On top of a robot's mast, this piece holds the fixed spindle round which the camera head turns, and keeps water out (IP54). Heights are from its underside. Below lies a flange of 108 × 116 mm with M6 threads at (±41, ±41); the head's underside passes 42 mm up, and pods sweep round 75 mm from the axis. The spindle's foot is 47.96 mm across and stands from 6 to 19 mm. It has three M5 threads at 13.5 mm height, at 30°, 90° and 150° from x, and a 4.1 mm hole for a 4 mm dowel at (0, −19). A 22 mm slip ring hangs down through the centre. The head's 50 mm hub turns inside from 20 mm up, in a 50 × 72 × 8 lip seal. From 37 mm up the hub widens to a 68 mm flange, whose screw heads hang down to 34 mm. Bumps load the head with 177 N, 128 mm up. Yearly need: 60.

Socket and seal seat must be concentric, so I mill both in 6061 from one side. The 48 mm socket is 13 mm deep over a 6 mm floor, and a dowel in the floor sets the spindle's angle. Three M5 screws from one side draw the foot hard against the wall on their own side, which takes up the 0.04 mm of play. Their counterbores are 11 mm deep. These holes lead in below the lip seal, so a 9 × 1 mm bonded seal goes under each head. Sealant under the flange and a sealing patch on each M6 screw's thread keep water out of the mast.

Above the socket, a 62 mm room clears the turning hub, and the 72 mm seal seat starts at 24 mm. The centre is bored 28 mm for the slip ring.

The flange is 8 mm thick, with 16 mm corner radii that keep it within 72.6 mm of the axis, inside the pods' sweep. The drum is 104 mm across and 40 mm high, 2 mm short of the head. Of its twelve flutes, four lie beside the M6 screws and give the key more room; the M5 screws enter between flutes.

CAD program (CadQuery, mm):

```python
"""Pan base."""

import math
import cadquery as cq

CLEARANCE = {1.6: 1.8, 2: 2.4, 3: 3.4, 4: 4.5, 5: 5.5, 6: 6.6, 8: 9}  # ISO 273 medium
COUNTERBORE = {1.6: 3.5, 3: 6.5, 4: 8, 5: 10, 6: 11, 8: 15}  # for ISO 4762 heads

MAST_TOP = (108, 116, 8)
MAST_TOP_R = 16  # the pods pass these corners when they look down
BASE_SCREWS = [(41, 41), (41, -41), (-41, 41), (-41, -41)]  # four M6 on a 116 circle
BASE_H = 40
BASE_D = 104
BASE_FLOOR = 6
FLUTE_D = 11
PAN_SEAL, PAN_SEAL_Z, BASE_ROOM_D, BASE_BORE = (50, 72, 8), 24, 62, 28
PAN_FOOT_D, PAN_FOOT_TOP, PAN_DOWEL, PAN_DOWEL_AT = 48, 19, (4, 10), (0, -19)  # the spindle's foot stands in a socket of the base
PAN_SCREWS, PAN_SCREW_Z, PAN_SCREW_SUNK = (30, 90, 150), 13.5, 11  # three M5 from behind draw it against the socket's wall


def disc(d, z0, z1):
    return cq.Workplane("XY", origin=(0, 0, z0)).circle(d / 2).extrude(z1 - z0)


def radial(d, angle, z):
    """A workplane on that diameter that faces away from the axis."""
    c, s = math.cos(math.radians(angle)), math.sin(math.radians(angle))
    return cq.Workplane(cq.Plane(origin=(d / 2 * c, d / 2 * s, z), xDir=(-s, c, 0), normal=(c, s, 0)))


def lead_in(piece, *rims, size=0.5):
    """Chamfers the round edges given as (diameter, z)."""
    return (
        piece.edges("%CIRCLE")
        .filter(lambda e: any(abs(2 * e.radius() - d) < 0.001 and abs(e.Center().z - z) < 0.001 for d, z in rims))
        .chamfer(size)
    )


plate = (
    cq.Workplane("XY")
    .box(*MAST_TOP, centered=(True, True, False))
    .edges("|Z")
    .fillet(MAST_TOP_R)
    .faces(">Z")
    .workplane(origin=(0, 0, MAST_TOP[2]))
    .pushPoints(BASE_SCREWS)
    .hole(CLEARANCE[6], MAST_TOP[2])
)
flutes = cq.Workplane("XY").polarArray(106 / 2, 15, 360, 12).circle(FLUTE_D / 2).extrude(BASE_H)

base = (
    plate.union(disc(BASE_D, 0, BASE_H).cut(flutes))
    .cut(disc(PAN_SEAL[1], PAN_SEAL_Z, BASE_H))
    .cut(disc(BASE_ROOM_D, PAN_FOOT_TOP, BASE_H))
    .cut(disc(PAN_FOOT_D, BASE_FLOOR, BASE_H))
    .cut(disc(BASE_BORE, 0, BASE_H))
)
base = lead_in(base, (PAN_SEAL[1], BASE_H), (PAN_FOOT_D, PAN_FOOT_TOP))

base = (
    base.copyWorkplane(cq.Workplane("XY", origin=(0, 0, BASE_FLOOR)))
    .pushPoints([PAN_DOWEL_AT])
    .hole(PAN_DOWEL[0], BASE_FLOOR)
)
for a in PAN_SCREWS:
    base = base.copyWorkplane(radial(BASE_D, a, PAN_SCREW_Z)).cboreHole(
        CLEARANCE[5], COUNTERBORE[5], PAN_SCREW_SUNK, (BASE_D - PAN_FOOT_D) / 2 + 1
    )

result = base
```
